- The forearm body of a six-axis robot: it joins elbow, wrist and wrist motors, and encloses the wrist's drive shafts.
- Datum: X along the shafts, zero abreast of the elbow axis, which runs along Y, 30 below the shafts.
- Elbow reducer: seats at Y = -105; body Ø202, 38 deep; 16 M10 on Ø220.
- Elbow motor: seats at Y = 85; pilot Ø130, four M10 on Ø165.
- Wrist neck: seats at X = 314; spigot Ø130, twelve M8 on Ø160.
- Rear: a plate at X = -230 carries three motors, 100 square, one above the other at 107.5 pitch.
- Shaft bearing Ø62 x 14 at X = -210; it must be free to slide 1.
- A Ø54 hole for lines at X = 246, Z = 32, from a face at Y = -110; a Ø32 hole for the milling spindle's lines at X = 250, Z = -58, from a face at Y = -105.
- Hood: seats at Y = 85; four M10 pass right through the arm, at X = -130, Z = ±141 and at X = -200, Z = ±152.
- End stops: two buffers, 70 x 50 x 44, lie on a floor at Y = -98, 172 from the elbow axis, at 0 and 38 degrees up from X, each held by an M8. A lug between them backs both, and takes the Ø8 zeroing pin at X = 165, Z = 22.5.
- Load: 4,000 N m peak from the elbow drive; 41 kN on a buffer when the arm runs into an end stop, or 7,050 N m about the elbow. Weight counts against the shoulder drive.
- Dust outside, oil round the reducer. 1,200 a year.

The motors set the section at the rear: a column 315 high but only 100 wide. So the arm starts tall and narrow, 394 by 160, and runs forward as a cone to Ø214 at the neck.

It is sand-cast in A356, heat-treated to T6 and milled from five sides; its two oil holes are drilled from below, 15 and 45 degrees off the vertical. The casting is hollow from end to end, with 10 mm walls. Taken as a plain ring of Ø214 behind the neck, it sees only about 13 MPa under the drive's full 4,000 N m, and about 23 MPa even if all 7,050 N m of an end stop reached it, so the wall suits casting and stiffness more than strength. The lug behind the buffers bears more, about 48 MPa.

A cast wall shuts the reducer's oil room off from the shafts, and a seal sits in it. The rear shaft bearing stands in a spider of two arms, which leaves the rest of the opening free for belts and cables. Its seat is 1 deeper than the bearing and 0.02 wider, so the bearing can slide as the arm warms.

The part in CadQuery (millimetres):

```python
"""Arm."""

import cadquery as cq
from math import acos, asin, cos, degrees, radians, sin, tan

ELBOW_OFFSET = 30
TRAVEL = {"A3": (-120, 158)}
DRAFT = tan(radians(1.5))
SLIP = 0.04
FREE = 0.02  # more play for a pilot whose seat is too large for the boring head, and is milled
ZERO_PIN = 8
ZERO_DEPTH = 12
A3_ZERO = 105
PITCH = {3: 0.5, 4: 0.7, 5: 0.8, 6: 1, 8: 1.25, 10: 1.5, 12: 1.75, 16: 2, 20: 2.5}
CLEAR = {3: 3.4, 4: 4.5, 5: 5.5, 6: 6.6, 8: 9, 10: 11, 12: 13.5, 16: 17.5}
TAP_DRILL = {3: 2.5, 4: 3.3, 5: 4.2, 6: 5, 8: 6.8, 10: 8.5, 12: 10.2, 16: 14, 20: 17.5}


def facing(way, x=0, y=0, z=0):
    """The face through a point that looks along an axis."""
    axis = cq.Vector(*[float(way[0] + "1") * (way[1] == name) for name in "XYZ"])
    return cq.Plane(cq.Vector(x, y, z), cq.Vector(0, 1, 0) if way[1] == "X" else cq.Vector(1, 0, 0), axis)


def polar(radius, angle):
    return radius * cos(radians(angle)), radius * sin(radians(angle))


def ring(circle, count, start=0):
    return [polar(circle / 2, start + k * 360 / count) for k in range(count)]


def square(half):
    return [(x, y) for x in (-half, half) for y in (-half, half)]


def mirrored(half):
    """An outline from its half above the first axis."""
    return half + [(p[0], -p[1], *p[2:]) for p in reversed(half) if p[1]]


A3_UNIT = {"flange": 238, "body": 202, "depth": 38, "case_screws": (220, 16, 10)}  # pitch circle, number, thread
OIL_PLUG = 12
MAIN_MOTOR = {"square": 143, "pilot": 130, "screw_circle": 165, "screw": 10, "plug_y": 98, "plug_x": (-10, 14)}
MOTOR_SEAT = 5
STOP_MARGIN = 2
BUFFER_SCREW_BACK = 25
A3_BUFFER = {"r": 172, "length": 70}  # a block of polyurethane that lies along a circle about its axis
A3_LUG_R = (140, 200)
A3_LUG_HALF = 20
A3_STOP_ANGLE = sum(TRAVEL["A3"]) / 2
HOSE_HOLE = 54
HOSE_FLANGE = (34, 26)
CLAMP_DEPTH = 20
GAUGE_AT = (8, -173)
ARM_REAR, ARM_NOSE, NOSE_R, CONE_X, ARM_REAR_R, ARM_SIDE, ARM_WALL = -230, 314, 107, 235, 197, 80, 10
SCALLOP, ARM_BLEND, PAD_BLEND = [(20, ARM_SIDE), (140, 86), (262, NOSE_R + 1)], 20, 6
ELBOW_R, ELBOW_FROM, ELBOW_TO, COLLAR_R, COLLAR_Y = 160, 8, -98, 133, -146
A3_SEAT_Y, A3_WALL_Y, SIDE_PAD_Y, MOTOR_PAD, A3_MOTOR_TURN = -105, -46, 85, 26, 5
LOAD_PADS, LOAD_PAD, LOAD_PAD_THICK, LOAD_PAD_HOLES = [(109, 151), (-156, 214)], (17, 39), 23, 25  # x and top; half axes
ELBOW_WALL, FEED_WEB = 16, 20  # the ways by which risers feed the rim of the elbow drum, and the bosses of the motor plate's pins
PLATE_PIN = 8
PLATE_PIN_DEPTH = 12
BEARING_FLOAT = 1
SPIDER_X, SPIDER_THICK, SPIDER_R, NOSE_RING, NOSE_PILOT = -210, 20, 42, 30, 130
NECK_SCREWS = (160, 12, 8)
NECK_START = 15
HOOD_SCREWS = mirrored([(-130, 141), (-200, 152)])
PLATE_SCREWS = mirrored([(-52, 176), (52, 176), (-68, 55), (68, 55)])
ARM_INLET, ARM_OUTLET, ARM_OUTLET_D = (246, -110, 32), (250, -105, -58), 32  # for the harness, and for the spindle's lines
ARM_EYE, ARM_EYE_D, ARM_EYE_THICK = (-100, -44, 105), 36, 14  # holds the wrist motors' leads off the drive shafts
A3_LEAD_HOLE = 40
A3_OIL_Y, A3_OIL_ANGLES = -66, (255, 315)
TOOL_FLANGE = (29, 23)
BEARINGS = {"6007": (35, 62, 14)}


def corners(points):
    """The lines and arcs round an outline of (x, y) or (x, y, corner radius): for each corner its start, middle and end."""
    result = []
    for k, p in enumerate(points):
        here = cq.Vector(p[0], p[1], 0)
        if len(p) == 2:
            result.append((here, here, here))
            continue
        neighbours = [points[(k + s) % len(points)] for s in (-1, 1)]
        back, ahead = [(cq.Vector(q[0], q[1], 0) - here).normalized() for q in neighbours]
        half = acos(back.dot(ahead)) / 2
        reach = p[2] / tan(half)
        result.append((here + back * reach, here + (back + ahead).normalized() * (p[2] / sin(half) - p[2]), here + ahead * reach))
    return result


def outline(points, on):
    spots = corners(points)
    path = cq.Workplane(on).moveTo(spots[0][0].x, spots[0][0].y)
    for (start, middle, end), following in zip(spots, spots[1:] + spots[:1]):
        if (end - start).Length > 1e-6:
            path = path.threePointArc((middle.x, middle.y), (end.x, end.y))
        if (following[0] - end).Length > 1e-6:
            path = path.lineTo(following[0].x, following[0].y)
    return path.close()


def oblong(x0, x1, y0, y1, r=0):
    return [(x, y, r)[:3 if r else 2] for x, y in ((x0, y0), (x1, y0), (x1, y1), (x0, y1))]


def bow(r, start, end):
    """An arc about the origin, as part of an outline."""
    return [polar(r, start), (*polar(r / cos(radians(end - start) / 2), (start + end) / 2), r), polar(r, end)]


def sector(inner, outer, half):
    return bow(outer, -half, half) + bow(inner, half, -half)


def pad(points, on, length):
    return outline(points, on).extrude(length)


def drafted(points, on, length, taper):
    """A pad that narrows away from its outline, or widens if the taper is negative."""
    near = outline(points, on).val()
    far = near.offset2D(-abs(length) * tan(radians(taper)), "intersection")[0].translate(on.zDir * length)
    return cq.Workplane(obj=cq.Solid.makeLoft([near, far]))


def spin(profile, on):
    """Revolves an outline of (radius, height) about the Z of a face."""
    return outline(profile, cq.Plane(on.origin, on.xDir, -on.yDir)).revolve(360, (0, 0, 0), (0, 1, 0))


def post(on, r, length):
    return cq.Workplane(on).circle(r).extrude(length)


def boss(face, half, depth):
    """A square pad that widens away from its face."""
    return drafted(oblong(-half, half, -half, half, 8), face, -depth, -2)


def moved(face, x=0, y=0, z=0):
    return cq.Plane(face.toWorldCoords((x, y, z)), face.xDir, face.zDir)


def swung(face, angle):
    """The face, turned about its own Z."""
    return cq.Plane(face.origin, face.toWorldCoords((*polar(1, angle), 0)) - face.origin, face.zDir)


def radial(face, r, angle, z=0):
    """Looks away from the Z of a face, at a radius and an angle; its X runs along that Z."""
    return cq.Plane(face.toWorldCoords((*polar(r, angle), z)), face.zDir, swung(face, angle).xDir)


def holes(face, spots, d, depth, kind="through", sink=(), drilled=0):
    """Cutters for holes in a face whose Z points out of the metal.

    kind: through, tapped, reamed
    sink: diameter and depth of a counterbore
    drilled: depth of an oil way that goes on behind a thread
    """
    r, top = d / 2, 0
    profile = [(0, 0)]
    if sink:
        top = -sink[1]
        profile += [(sink[0] / 2, 0), (sink[0] / 2, top)]
    profile += [(r, top), (r, -depth)]
    if kind == "tapped":
        core, end = TAP_DRILL[d] / 2, drilled or depth + 2.5 * PITCH[d]
        profile += [(core, -depth), (core, -end)]
    elif kind == "reamed":
        profile += [(r - 0.1, -depth), (r - 0.1, -depth - 1)]
    profile.append((0, profile[-1][1]))
    tools = cq.Workplane()
    for spot in spots:
        tools.add(spin(profile, moved(face, *spot)))
    return tools


def seat(face, steps, lead=1):
    """Cutter for a stepped bore, of (diameter, depth), with a chamfer at the mouth, in a face whose Z points out of the metal."""
    profile, top = [(0, 0), (steps[0][0] / 2 + lead, 0)], -lead
    for d, depth in steps:
        profile += [(d / 2, top), (d / 2, -depth)]
        top = -depth
    return spin(profile + [(0, top)], face)


def tapped(face, screws, depth, start=0):
    return holes(face, ring(*screws[:2], start), screws[2], depth, "tapped")


def stop_end(r, half, buffer):
    """The angle at which a stop ends, if it lies flat on a buffer whose middle stands at `half`."""
    return half - degrees(asin(buffer["length"] / 2 / r))


def stop_plan(radii, half, buffer):
    """The outline of a stop between two such buffers."""
    near, far = [stop_end(r, half, buffer) for r in radii]
    return bow(radii[1], -far, far) + bow(radii[0], near, -near)


def buffer_seats(face, buffer, low, high):
    """Under the two buffers whose middles stand at these angles. X points to the lug behind each."""
    return [swung(moved(face, *polar(buffer["r"], angle)), angle + way * 90) for angle, way in ((low, -1), (high, 1))]


MOTOR_SCREWS = (MAIN_MOTOR["screw_circle"], 4, MAIN_MOTOR["screw"])
ALONG = facing("+X")
A3_AXIS = facing("-Y", z=-ELBOW_OFFSET)
A3_SEAT, A3_MOTOR_FACE = moved(A3_AXIS, z=-A3_SEAT_Y), swung(facing("+Y", 0, SIDE_PAD_Y, -ELBOW_OFFSET), -A3_MOTOR_TURN)
A3_MOTOR = cq.Plane(A3_MOTOR_FACE.origin, -A3_MOTOR_FACE.xDir, A3_MOTOR_FACE.zDir)  # plugs up
A3_PAD = oblong(*[side * (MAIN_MOTOR["square"] / 2 + 1) for side in (-1, 1, -1, 1)], 4)
A3_STOP, A3_STOP_HALF = swung(moved(A3_AXIS, z=-ELBOW_TO), A3_STOP_ANGLE), 180 + TRAVEL["A3"][0] - A3_STOP_ANGLE - STOP_MARGIN - A3_LUG_HALF
A3_BUFFERS = buffer_seats(A3_STOP, A3_BUFFER, A3_STOP_HALF, -A3_STOP_HALF)
A3_STOP_FLOOR = sector(COLLAR_R - 3, A3_LUG_R[1] + 3, A3_STOP_HALF + 4)
A3_OIL_FACES = [radial(A3_AXIS, ELBOW_R - 1, angle, -A3_OIL_Y) for angle in A3_OIL_ANGLES]
A3_LEADS_X = sum(MAIN_MOTOR["plug_x"]) / 2
EYE_FACE = facing("-X", *ARM_EYE)
A3_SEAL = (20, 35, 7)
NOSE_FACE, REAR_FACE = facing("+X", ARM_NOSE), facing("-X", ARM_REAR)
INLET_FACE, OUTLET_FACE = facing("-Y", *ARM_INLET), facing("-Y", *ARM_OUTLET)
PLATE_PINS = [(0, 183), (0, -183)]
ARM_SEATS = {
    "A3 reducer": seat(A3_SEAT, [(A3_UNIT["body"] + FREE, A3_UNIT["depth"] + 2)]),
    "A3 seal": seat(moved(A3_AXIS, z=-A3_WALL_Y + 14), [(A3_SEAL[1], A3_SEAL[2]), (A3_SEAL[0] + 4, 14)], 0.5),
    "A3 motor": seat(A3_MOTOR_FACE, [(MAIN_MOTOR["pilot"] + FREE, MOTOR_SEAT)]),
    "A3 leads": seat(moved(A3_MOTOR, A3_LEADS_X, MAIN_MOTOR["plug_y"], ARM_SIDE - SIDE_PAD_Y), [(A3_LEAD_HOLE, ARM_WALL + 1)]),
    "inlet": seat(INLET_FACE, [(HOSE_HOLE, 44)]),
    "outlet": seat(OUTLET_FACE, [(ARM_OUTLET_D, 50)]),
    "neck": seat(NOSE_FACE, [(NOSE_PILOT, NOSE_RING)]),
    "A4 bearing": seat(facing("-X", SPIDER_X), [(BEARINGS["6007"][1] + SLIP / 2, BEARINGS["6007"][2] + BEARING_FLOAT), (54, SPIDER_THICK)], 0.5)}
ARM_HOLES = {
    "A3 reducer": tapped(A3_SEAT, A3_UNIT["case_screws"], 22),
    "A3 motor": tapped(A3_MOTOR_FACE, MOTOR_SCREWS, 19, 45),
    "inlet flange": holes(INLET_FACE, square(HOSE_FLANGE[1]), 5, 12, "tapped"),
    "outlet elbow": holes(OUTLET_FACE, square(TOOL_FLANGE[1]), 5, 11, "tapped"),
    "zero": holes(swung(moved(A3_AXIS, z=-COLLAR_Y), A3_ZERO), [GAUGE_AT], ZERO_PIN, ZERO_DEPTH, "reamed"),
    **{f"buffer {k}": holes(face, [(A3_BUFFER["length"] / 2 - BUFFER_SCREW_BACK, 0)], 8, 15, "tapped") for k, face in enumerate(A3_BUFFERS, 1)},
    **{f"oil {k}": holes(face, [(0, 0)], OIL_PLUG, OIL_PLUG + 3, "tapped", drilled=ELBOW_R - A3_UNIT["body"] / 2 + 12) for k, face in enumerate(A3_OIL_FACES, 1)},
    "neck": tapped(NOSE_FACE, NECK_SCREWS, 18, NECK_START),
    "motor plate": holes(REAR_FACE, PLATE_SCREWS, 8, 18, "tapped"),
    "plate pins": holes(REAR_FACE, PLATE_PINS, PLATE_PIN, PLATE_PIN_DEPTH, "reamed"),
    "hood": holes(facing("-Y", y=-SIDE_PAD_Y), HOOD_SCREWS, CLEAR[10], 2 * SIDE_PAD_Y, sink=(17.5, 6)),
    **{name: holes(facing("+Z", x, 0, top), [(0, LOAD_PAD_HOLES), (0, -LOAD_PAD_HOLES)], 8, 14, "tapped") for name, (x, top) in zip(("front pad", "rear pad"), LOAD_PADS)}}


def arm_cone(wall=0):
    """The arm's cone, flattened on both sides; with a wall, the room inside it."""
    cone = spin([(0, ARM_REAR), (ARM_REAR_R - wall, ARM_REAR), (NOSE_R - wall, CONE_X, 400), (NOSE_R - wall, ARM_NOSE), (0, ARM_NOSE)], ALONG)
    for side in (-1, 1):
        start, middle, end = [(x, side * (y - wall)) for x, y in SCALLOP]
        cone = cone.cut(
            cq.Workplane("XY", origin=(0, 0, -250))
            .moveTo(*start)
            .threePointArc(middle, end)
            .lineTo(end[0], side * 250)
            .lineTo(-300, side * 250)
            .lineTo(-300, start[1])
            .close()
            .extrude(500)
        )
    sides = cone.faces().filter(lambda face: face.BoundingBox().ylen < ARM_SIDE)
    return sides.edges("not %LINE").fillet(ARM_BLEND - wall)


def arm_outside():
    body = arm_cone()
    for x, top in LOAD_PADS:
        load_pad = (
            cq.Workplane(cq.Plane(cq.Vector(x, 0, top), cq.Vector(0, 1, 0), cq.Vector(0, 0, 1)))
            .ellipse(LOAD_PAD[1], LOAD_PAD[0])
            .workplane(offset=-50)
            .ellipse(LOAD_PAD[1] + 14, LOAD_PAD[0] + 14)
            .loft()
        )
        foot = cq.selectors.BoxSelector((x - 32, -54, top - 50), (x + 32, 54, top - 1), boundingbox=True)
        body = body.union(load_pad).edges(foot).fillet(PAD_BLEND)
    body = body.union(spin([(0, -ELBOW_FROM), (ELBOW_R - 1, -ELBOW_FROM), (ELBOW_R, 0), (ELBOW_R + DRAFT * ELBOW_TO, -ELBOW_TO, 6), (COLLAR_R + 1.5, -ELBOW_TO), (COLLAR_R, -COLLAR_Y, 2), (0, -COLLAR_Y)], A3_AXIS))
    body = body.union(drafted(A3_PAD, A3_MOTOR_FACE, -12, -3))
    body = body.union(boss(INLET_FACE, HOSE_FLANGE[0], 32))
    body = body.union(boss(OUTLET_FACE, TOOL_FLANGE[0], 50))
    body = body.union(drafted(A3_STOP_FLOOR, A3_STOP, ELBOW_TO + 20, -2))
    body = body.union(drafted(stop_plan((COLLAR_R - 6, A3_LUG_R[1]), A3_STOP_HALF, A3_BUFFER), A3_STOP, ELBOW_TO - COLLAR_Y, 1.2))
    for x, z in HOOD_SCREWS:
        body = body.union(spin([(0, -SIDE_PAD_Y), (13, -SIDE_PAD_Y), (15.5, 0), (13, SIDE_PAD_Y), (0, SIDE_PAD_Y)], facing("-Y", x, 0, z)))
    return body


def arm_rooms():
    """The hollow from end to end, and the room of the A3 reducer."""
    room = arm_cone(ARM_WALL)
    room = room.union(spin([(0, ARM_WALL - ELBOW_FROM), (ELBOW_R - 12, ARM_WALL - ELBOW_FROM, 6), (ELBOW_R - 14, -ELBOW_TO - ELBOW_WALL, 6), (0, -ELBOW_TO - ELBOW_WALL)], A3_AXIS))
    room = room.cut(spin([(NOSE_PILOT / 2 - 4, ARM_NOSE), (120, ARM_NOSE), (120, ARM_NOSE - NOSE_RING - 10), (NOSE_PILOT / 2 - 4, ARM_NOSE - NOSE_RING + 2)], ALONG))
    room = room.cut(spin([(0, -A3_WALL_Y), (A3_UNIT["body"] / 2 + 8, -A3_WALL_Y, 8), (COLLAR_R - 12, 76), (COLLAR_R - 11, 120), (0, 120)], A3_AXIS))
    room = room.cut(cq.Workplane(facing("+X", SPIDER_X)).circle(SPIDER_R).circle(23).extrude(SPIDER_THICK))
    for side in (-1, 1):  # the spider's two arms
        room = room.cut(pad(oblong(-8, 8, *sorted((side * 30, side * 200))), facing("+X", SPIDER_X + 8), SPIDER_THICK - 8))
    for x, z in HOOD_SCREWS:
        room = room.cut(post(facing("-Y", x, 90, z), 13, 180))
        for y in (90, -48):  # webs fill the narrow wedge between boss and wall
            room = room.cut(pad(oblong(x - 11, x + 11, *sorted((z, 1.3 * z))), facing("-Y", y=y), 42))
    for spot in PLATE_SCREWS + PLATE_PINS:
        room = room.cut(post(moved(REAR_FACE, *spot), 11, -30))
    for x, z in HOOD_SCREWS[1:3]:  # each pin's boss is fed through a web from the hood's boss beside it
        room = room.cut(pad(oblong(x - FEED_WEB + 4, x + 4, *sorted((z, 1.3 * z)), 4), facing("-Y", y=FEED_WEB / 2), FEED_WEB))
    room = room.cut(pad(A3_STOP_FLOOR, A3_STOP, -24))
    room = room.cut(pad(oblong(-74, 74, -74, 74, 14), A3_MOTOR_FACE, -MOTOR_PAD))
    for x, top in LOAD_PADS:
        room = room.union(pad(oblong(-13, 13, -30, 30, 12), facing("-Z", x, 0, top - LOAD_PAD_THICK), 30))
    for face in A3_OIL_FACES:
        room = room.cut(post(face, OIL_PLUG + 1, A3_UNIT["body"] / 2 - ELBOW_R))
    eye = ARM_EYE_D / 2 + 7
    room = room.cut(pad([(eye, -eye, eye), (eye, eye, eye), (-2 * eye, eye), (-2 * eye, -eye)], EYE_FACE, -ARM_EYE_THICK))
    room = room.union(post(EYE_FACE, ARM_EYE_D / 2, -ARM_EYE_THICK))
    room = room.union(post(A3_MOTOR_FACE, 45, -40))
    for face, half in ((INLET_FACE, HOSE_FLANGE[0]), (OUTLET_FACE, TOOL_FLANGE[0])):
        room = room.cut(pad(oblong(-half, half, -half, half, 8), face, -CLAMP_DEPTH))
    room = room.union(post(INLET_FACE, HOSE_HOLE / 2 - 3, -44))
    room = room.union(post(OUTLET_FACE, ARM_OUTLET_D / 2 - 3, -50))

    core = A3_UNIT["body"] / 2 - 4
    reducer = spin([(0, 14 - A3_WALL_Y), (core, 14 - A3_WALL_Y, 4), (core, -A3_SEAT_Y), (A3_UNIT["flange"] / 2 + 3, -A3_SEAT_Y), (A3_UNIT["flange"] / 2 + 4, -COLLAR_Y), (0, -COLLAR_Y)], A3_AXIS)
    return room, reducer


arm = arm_outside()
for room in arm_rooms():
    arm = arm.cut(room)
for tool in ARM_SEATS.values():
    arm = arm.cut(tool)
drills = cq.Workplane()
for tools in ARM_HOLES.values():
    drills.add(tools)
arm = arm.cut(drills)

result = arm
```
